Users face this cover on a benchtop centrifuge: it closes the front, carries the key panel and must not feed a fire inside; 3,000 a year. In mm from the centre line, forward of the case's front edge and up from the base plate, the case is ±282 wide, brackets with 5 mm holes stand at ±266, up 18 and 262, and the key panel, 464 x 75 x 2.5, has its lower front edge 51 forward and 203 up and leans back 27°, with a 442 x 58 circuit board behind it. The lid's edge is 286.5 up, but over the middle ±232 its nose hangs down to 273; the side view follows the neighbouring cover's arc of radius 110, centred 62 behind the edge and 197 up, then slopes back 5° to the foot. Keys are pressed with up to 6 N, and the cover is wiped with water and 70% ethanol.

Curved sides, a sloping panel seat and screw bosses in one piece call for injection moulding, and 3,000 a year can bear the tool. ABS V0 is flame retardant. Whether 70% ethanol cracks it near the screws is to be tested.

The shell has 3 mm walls and leaves the mould straight forward, with 1° of draft on its walls, 0.6° in the panel's opening and 0.55° on the bosses and their bores. The panel's seat leans back, so it faces that way too and needs no slide. Its opening is about 447 mm wide, which lets the circuit board through and leaves a ledge of about 8 mm under each end of the panel.

The top edge ends 284 mm up, just below the lid. Across the middle it drops to 271 mm to clear the nose.

Four bosses run along the pull and end level with the case's front edge, where the brackets meet them. Their 3.5 mm bores take 4.2 mm tapping screws from behind, so no screw shows on the face. The gate sits on the lower rim, out of sight.

The part in FreeCAD (millimetres):

```python
"""Front cover.

The origin lies on the centre line, 292 mm behind the case's front edge and
28 mm below the top of the base plate; y runs to the rear and z up.
"""

import math
import FreeCAD as App
import Part
from FreeCAD import Vector

FRONT = -340
HALF = 282
SEAM, WALL, DRAFT = 2, 3, 1  # of the plastic covers
SHOULDER, SHOULDER_R, LEAN, EDGE_R = 335, 110, 5, 4
JOINT = -292
COVER_TOP = 312
FIELD, FIELD_FOOT, FIELD_Y, FIELD_BULGE = 232, 56, -330, 3  # the raised middle of front and lid
NOSE_FOOT = 301
PANEL = App.Placement(Vector(0, -343, 231), App.Rotation(Vector(1, 0, 0), 90 - 27))
PANEL_H = 75
PANEL_T = 2.5
KEY_BOARD = (442, 58)
FOOT_H = 16
BASE_T = 12
DECK = 310
SHEET = 2
FLOOR = FOOT_H + BASE_T
COVER_X = (16 - HALF, HALF - 16)
COVER_LUG = 18
FRONT_SCREWS = [(x, z) for x in COVER_X for z in (FLOOR + COVER_LUG, DECK - SHEET - COVER_LUG)]


def tan(degrees):
    return math.tan(math.radians(degrees))


def rectangle(y, x0, x1, z0, z1, r):
    """A wire with round corners in the plane of x and z at y."""
    k = r * (1 - math.sqrt(0.5))

    def line(xa, za, xb, zb):
        return Part.LineSegment(Vector(xa, y, za), Vector(xb, y, zb)).toShape()

    def arc(xa, za, xb, zb, xc, zc):
        return Part.Arc(Vector(xa, y, za), Vector(xb, y, zb), Vector(xc, y, zc)).toShape()

    return Part.Wire([
        line(x0 + r, z0, x1 - r, z0),
        arc(x1 - r, z0, x1 - k, z0 + k, x1, z0 + r),
        line(x1, z0 + r, x1, z1 - r),
        arc(x1, z1 - r, x1 - k, z1 - k, x1 - r, z1),
        line(x1 - r, z1, x0 + r, z1),
        arc(x0 + r, z1, x0 + k, z1 - k, x0, z1 - r),
        line(x0, z1 - r, x0, z0 + r),
        arc(x0, z0 + r, x0 + k, z0 + k, x0 + r, z0),
    ])


def prism(y, x0, x1, z0, z1, height, taper):
    """A block that stands on the plane of x and z at y, toward the front."""
    d = height * tan(taper)
    return Part.makeWedge(x0 + d, y - height, z0 + d, z0, x0,
                          x1 - d, y, z1 - d, z1, x1)


def rounds(y, places, d, height, taper=0):
    """Round pins, bosses or holes that stand on a plane."""
    return [Part.makeCone(d / 2, d / 2 - height * tan(taper), height, Vector(x, y, z), Vector(0, -1, 0))
            for x, z in places]


def above_panel(inset):
    """The space in front of the slope for the keys."""
    space = Part.makeBox(800, 400, 200, Vector(-400, -200, -PANEL_T - inset))
    return space.transformed(PANEL.toMatrix())


def shoulder(x0, x1, inset):
    """The case's curved side view from x0 to x1, with round edges, and draft toward the front."""
    r = SHOULDER_R - inset
    x0, x1, slope = x0 + inset, x1 - inset, tan(DRAFT)
    x = x0 - 20
    knee, bend, top = [
        Vector(x,
               FRONT + SHOULDER_R + r * math.cos(math.radians(a)),
               SHOULDER - SHOULDER_R + r * math.sin(math.radians(a)))
        for a in (180 + LEAN, 135, 90)
    ]
    arc = Part.Arc(knee, bend, top).toShape()
    lines = Part.makePolygon([top, Vector(x, 400, top.z), Vector(x, 400, 0),
                              Vector(x, knee.y + knee.z * tan(LEAN), 0), knee])
    part = Part.Face(Part.Wire([arc] + lines.Edges)).extrude(Vector(x1 - x0 + 40, 0, 0))
    part = part.common(Part.makeWedge(x0 + slope * 60, JOINT - 60, -1, -1, x0 - slope * 800,
                                      x1 - slope * 60, JOINT + 800, 399, 399, x1 + slope * 800))
    ends = [f for f in part.Faces if abs(f.normalAt(0, 0).x) > 0.99]
    edges = [e for f in ends for e in f.Edges if e.CenterOfMass.y < 399 and e.CenterOfMass.z > 1]
    return part.makeFillet(EDGE_R - inset, edges)


def front_form(x0, x1, inset=0):
    return shoulder(x0, x1, inset).common(
        prism(JOINT, x0 - 5, x1 + 5, FLOOR + inset, COVER_TOP - inset, 70, DRAFT))


def panel_form(inset=0):
    """The front cover's body, with the raised field and the slope for the keys."""
    w, y, z = FIELD - inset, FIELD_Y + inset, FIELD_FOOT - 10
    left, right = Vector(-w - 1, y + 1, z), Vector(w + 1, y + 1, z)
    arc = Part.Arc(left, Vector(0, y + 1 - FIELD_BULGE, z), right).toShape()
    lines = Part.makePolygon([right, Vector(w + 1, JOINT - 5, z), Vector(-w - 1, JOINT - 5, z), left])
    field = Part.Face(Part.Wire([arc] + lines.Edges)).extrude(Vector(0, -205 * tan(LEAN), 205))
    field = field.common(prism(JOINT - 13, -w, w, FIELD_FOOT + inset, 280, 60, DRAFT))
    field = field.cut(above_panel(inset))
    nose = min([e for e in field.Edges if e.Length > FIELD and e.CenterOfMass.z > 200],
               key=lambda e: e.CenterOfMass.y)
    field = field.makeFillet(6 - inset, [nose])
    if not inset:
        front = max(field.Faces, key=lambda f: f.Area)
        field = field.makeFillet(2.5, sorted(front.Edges, key=lambda e: e.CenterOfMass.z)[:3])

    recess = prism(JOINT, -FIELD - 1 - inset, FIELD + 1 + inset, 200, 340, 70, -DRAFT)
    body = prism(JOINT, -HALF, HALF, 150, NOSE_FOOT - SEAM - inset, 80, DRAFT)
    recess = recess.cut(body.cut(above_panel(inset)))

    return front_form(-HALF, HALF, inset).cut(recess).fuse(field).removeSplitter()


def with_bosses(outer, inner, y, places):
    """A shell with screw bosses that rise from a plane to its wall."""
    pins = rounds(y, places, 8.4, 45, -0.55)
    holes = rounds(y, places, 3.5, 45, 0.55)
    bosses = [pin.cut(hole).common(inner) for pin, hole in zip(pins, holes)]
    return outer.cut(inner).multiFuse(bosses).removeSplitter()


cover = with_bosses(panel_form(), panel_form(WALL), JOINT, FRONT_SCREWS)

low, high = [PANEL.multVec(Vector(0, y, -PANEL_T)).z for y in (5.5, PANEL_H - 6.5)]
x, z0, z1 = KEY_BOARD[0] / 2 + 3, low - 0.5, high + 0.2
d = 60 * tan(0.6)
opening = Part.makeLoft([
    rectangle(JOINT - 3, -x, x, z0, z1, 3),
    rectangle(JOINT - 63, -x + d, x - d, z0 + d, z1 - d, 3 - d),
], True, True)
cover = cover.cut(opening)  # for the key board

result = cover
Part.show(result)
```
